A rod guides each knee of a gait trainer. Its upper end turns on a 10 mm screw held between two upright plates under the frame's deck. One plate exists; this part is the other. Positions are from the hip axis.

- Screw's centre: 67 mm behind, 44 mm below.
- Deck's underside: 75 mm above, flat, and available from 80 to 150 mm behind.
- The two plates stand parallel, fore and aft, 17 mm apart, with the rod's end and its shims between them.
- The leg's moving parts sweep everything closer than 45 mm behind the hip axis.
- A thin guard lies level under the frame, 23 to 25 mm above the axis. This plate passes through a slot in it, from 44 to 112 mm behind.
- The rod pushes or pulls with up to 2.1 kN, shared equally by the plates. From the screw it runs down, between 17° rearward and 24° forward of plumb.
- It moves with every step, indoors.
- 300 a year.

I make it a flat arm, laser-cut from 4.76 mm S355. Its top edge is bevelled and welded to the deck through the full thickness. The deck is free only from 80 mm behind the axis, and an arm straight above the screw would find almost none of it, so the arm leans back: its root runs from 80 to 150 mm behind the hip axis. A straight rear edge would cross the guard 122 mm behind, 10 mm past the end of its slot, so I hollow that edge to a radius of 35 mm, and it crosses at 108 mm. The lower end is a round eye of 15 mm radius, whose front is still 52 mm behind the axis.

The worst pull is at 17° rearward. Half the rod's force makes 1,050 × (0.95 × 48 + 0.30 × 119) = 85,000 N mm at the root. Over 4.76 × 70² / 6 = 3,887 mm³ that is 22 MPa, and about 25 MPa with the direct pull.

The rod pushes as well as pulls, so the weld at the root can see a range of 50 MPa with every step. Even welded through its full thickness, such a joint bears only about 70 MPa for two million steps. That is why the root is so wide: one of 36 mm, from 92 to 128 mm, would see 168 MPa, over twice what the weld bears, and could crack.

Just above the guard, 27 mm above the axis, the arm is only 39 mm wide, square to its length. The moment there is 1,050 × (0.95 × 22 + 0.30 × 71) = 44,000 N mm. Over 4.76 × 39² / 6 = 1,207 mm³ that is 36 MPa, or 41 MPa with the direct pull: a range of 82 MPa. This is plain plate without a weld, which bears well over 100 MPa.

The 10 mm hole is reamed in line with the other plate after welding, so that the screw enters both squarely.

The model, in FreeCAD:

```python
"""Second plate of the fork that holds the knee rod's upper end. Origin on the hip axis; x runs rearward, y up."""

from math import acos, atan2, cos, hypot, pi, sin

import FreeCAD as App
import Part
from FreeCAD import Vector

PLATE = 4.76
DECK_Z = 1015
HIP_Z = 940
SHOULDER_D = 10
ROD_TOP = (67, -44)
STAY_Y = (80, 150)  # the root, bevelled and welded through
STAY_HOLLOW = (142, 15, -35)  # keeps the rear edge inside the guard's slot
EAR_R = 15


def polar(centre, r, angle):
    return Vector(centre[0] + r * cos(angle), centre[1] + r * sin(angle), 0)


def normal(a, b):
    """Outward direction of the tangent from disc a to disc b. A disc is (x, y, r); r < 0 is a hollow, 0 a corner."""
    return atan2(b[1] - a[1], b[0] - a[0]) - acos((a[2] - b[2]) / hypot(b[0] - a[0], b[1] - a[1]))


def turn(disc, before, after):
    return (after - before) % (2 * pi) if disc[2] > 0 else -((before - after) % (2 * pi))


def contour(*discs):
    """The face that a belt round the discs encloses, anticlockwise."""
    ways = [normal(a, b) for a, b in zip(discs, discs[1:] + discs[:1])]
    edges = []
    for k, a in enumerate(discs):
        b = discs[(k + 1) % len(discs)]
        if a[2]:
            swing = turn(a, ways[k - 1], ways[k])
            edges.append(Part.Arc(*(polar(a, a[2], ways[k - 1] + swing * f) for f in (0, 0.5, 1))).toShape())
        edges.append(Part.LineSegment(polar(a, a[2], ways[k]), polar(b, b[2], ways[k])).toShape())
    return Part.Face(Part.Wire(edges))


top = DECK_Z - HIP_Z
stay = contour((STAY_Y[0], top, 0), (*ROD_TOP, EAR_R), STAY_HOLLOW, (STAY_Y[1], top, 0)).extrude(Vector(0, 0, PLATE))
stay = stay.cut(Part.makeCylinder(SHOULDER_D / 2, PLATE, Vector(*ROD_TOP, 0)))

result = stay
Part.show(result)
```
